Behind the plastic shell of a reclining backrest, a frame must join two hip hinges to the strut that holds the angle. With the hip axis as datum, the hinge eyes end 28 mm up the backrest, 116 mm either side of the middle, and the strut's pin sits in a lug on the middle line, 397 mm up, pushing up the backrest with 3 kN when it lies flat. The shell leaves room 133 mm to each side, it and two straps are to be fixed at about 88 and 425 mm up, our bender forms a 60 mm radius only, and 200 are needed a year.

One tube bent to a U does the whole job with two bends: its legs meet the hinge eyes, and its bow takes the strut's lug.

The bow decides the section. Taken as a simple beam between the legs, it bends by 3,000 × 0.232 / 4 = 174 N m. A 25 × 3 mm tube would reach 170 MPa, which is all that an aged 6061 weld is good for. With a 5 mm wall it is 130 MPa, and the stiff corners lower that further. The thick wall also keeps a through screw from crushing the tube.

The bow's middle line runs 425 mm up, so the tube's edge is 15.5 mm clear of the pin's centre. Between the two 60 mm bends 112 mm stay straight, enough for two 5.5 mm holes 60 mm apart. Two more go through the legs at 88 mm. At 257 mm over all, the hoop fits the shell's hollow.

The model, in CadQuery:

```python
"""Back hoop: x up the backrest from the hip axis, y across from the middle, z toward the patient."""

import cadquery as cq

SIDES = (-1, 1)
BACK_RAIL_Y = 116
RAIL, RAIL_BEND_R = (25, 5), 60  # a wall that a screw through it does not crush
EYE_STEM = 28
BACK_HOOP_S = 425
WAIST_S = 88
BACK_SCREWS = [(s, side * y) for s, y in ((WAIST_S, BACK_RAIL_Y), (BACK_HOOP_S, 30)) for side in SIDES]
CLEAR = {3: 3.4, 4: 4.5, 5: 5.5, 6: 6.6, 8: 9, 10: 11, 12: 12.5}
tube = RAIL
holes = BACK_SCREWS

path = (
    cq.Workplane("XY")
    .moveTo(EYE_STEM, -BACK_RAIL_Y)
    .lineTo(BACK_HOOP_S - RAIL_BEND_R, -BACK_RAIL_Y)
    .tangentArcPoint((BACK_HOOP_S, -BACK_RAIL_Y + RAIL_BEND_R), relative=False)
    .lineTo(BACK_HOOP_S, BACK_RAIL_Y - RAIL_BEND_R)
    .tangentArcPoint((BACK_HOOP_S - RAIL_BEND_R, BACK_RAIL_Y), relative=False)
    .lineTo(EYE_STEM, BACK_RAIL_Y)
)
rail = (
    cq.Workplane("YZ", origin=(EYE_STEM, -BACK_RAIL_Y, 0))
    .circle(tube[0] / 2)
    .circle(tube[0] / 2 - tube[1])
    .sweep(path)
)
screws = cq.Workplane("XY").pushPoints(holes).circle(CLEAR[5] / 2).extrude(tube[0], both=True)

result = rail.cut(screws)
```
